Design the support for a rocking caster beam at the rear of an indoor service robot. The beam is a box tube 50 mm wide fore and aft and 20 mm high. It turns 3.1° each way on an 8 mm shoulder screw that lies fore and aft, 25.3 mm above the chassis plate, and a 1 mm bush flange stands on each side of the tube. The plate is 3 mm thick, reached from below, with four 4.5 mm holes at 34 mm across and 24 mm along, centred under the pivot. The casters push up with 170 N at most, up to 24 mm before or behind the middle, and 50 N may act along the pivot. The casters swivel 120 mm to each side of the pivot. On the plate, 55 mm to each side, stand the rubber buffers that stop the beam, each inside a spring; the two springs together push the beam up with about 90 N. Five are needed a year.

The pivot needs a bearing point on each side of the beam, held in line. A U of 3 mm 5052 gives both from one laser-cut blank with two bends. The 8 mm holes are drilled and reamed H7 through both cheeks in one pass after bending, so bend errors don't tilt the pivot.

The cheeks stand 52.6 mm apart: 50 for the tube, 2 for the flanges and 0.6 of play. With the casters' load 24 mm off the middle, one cheek takes 85 + 170 × 24 / 55.6 = 158 N of it. The springs add 90 / 2 = 45 N. If one caster takes all 170 N, the beam bears on the far buffer, which pushes up with 170 × 120 / 55 = 371 N at most and adds 186 N. Together that is 389 N, or 389 / (8 × 3) = 16 MPa in the hole. The same pull bends the floor at the screws, 15.8 mm in from the cheek, where the nuts' holes leave 39.2 mm of width: 389 × 15.8 / (39.2 × 3² / 6) = 105 MPa, and the sheet yields at 160 MPa or more. The 50 N along the pivot bends a 50 mm wide cheek to about 15 MPa.

Four clinch nuts in the floor take screws from below, because the beam covers the floor from above. The cheeks' upper corners are rounded to 10 mm.

The part in build123d (millimetres):

```python
"""Pivot yoke. Stands on the chassis, with a cheek before and behind the caster beam."""

from build123d import *

RIVET_NUT_FLANGE = 0.8
CLINCH_HOLE = {4: 5.4, 5: 6.4}  # self-clinching nuts
WHEEL_D = 125
AXLE_Z = WHEEL_D / 2
BLOCK_H = 32
PLATE_Z, PLATE_T, PLATE_R = AXLE_Z + BLOCK_H / 2, 3, 4
PLATE_TOP = PLATE_Z + PLATE_T
CASTER_H = 96
CASTER_BEAM = (296, 50, 20)
PIVOT_D = 8
BUSH_FLANGE_T = 1
YOKE_W, YOKE_PLAY, YOKE_HOLES = 50, 0.6, (34, 24)
CASTER_BEAM_Z = CASTER_H + RIVET_NUT_FLANGE
PIVOT_Z = CASTER_BEAM_Z + CASTER_BEAM[2] / 2
YOKE_L = CASTER_BEAM[1] + 2 * BUSH_FLANGE_T + YOKE_PLAY + 2 * PLATE_T


def grid(w, h, x=0, y=0):
    """The four corners of a hole pattern."""
    return [(x + i * w / 2, y + j * h / 2) for i in (-1, 1) for j in (-1, 1)]


def circles(d, places):
    with BuildSketch() as s:
        with Locations(*places):
            Circle(d / 2)
    return s.sketch


def folded(corners, t, r):
    """The section of a bent sheet, from the corners of its middle line."""
    with BuildSketch() as s:
        with BuildLine():
            FilletPolyline(*corners, radius=r + t / 2)
        trace(line_width=t)
    return s.sketch.clean()


half, y, rise = PLATE_T / 2, (YOKE_L - PLATE_T) / 2, PIVOT_Z - PLATE_TOP
top = rise + CASTER_BEAM[2] / 2
with BuildPart() as p:
    extrude(Plane.YZ * folded([(-y, top), (-y, half), (y, half), (y, top)], PLATE_T, PLATE_R), YOKE_W / 2, both=True)
    fillet(p.edges().filter_by(Axis.Y).group_by(Axis.Z)[-1], 10)
    extrude(Plane.XZ * circles(PIVOT_D, [(0, rise)]), YOKE_L, both=True, mode=Mode.SUBTRACT)  # H7
    extrude(circles(CLINCH_HOLE[4], grid(*YOKE_HOLES)), PLATE_T, mode=Mode.SUBTRACT)

result = p.part
```
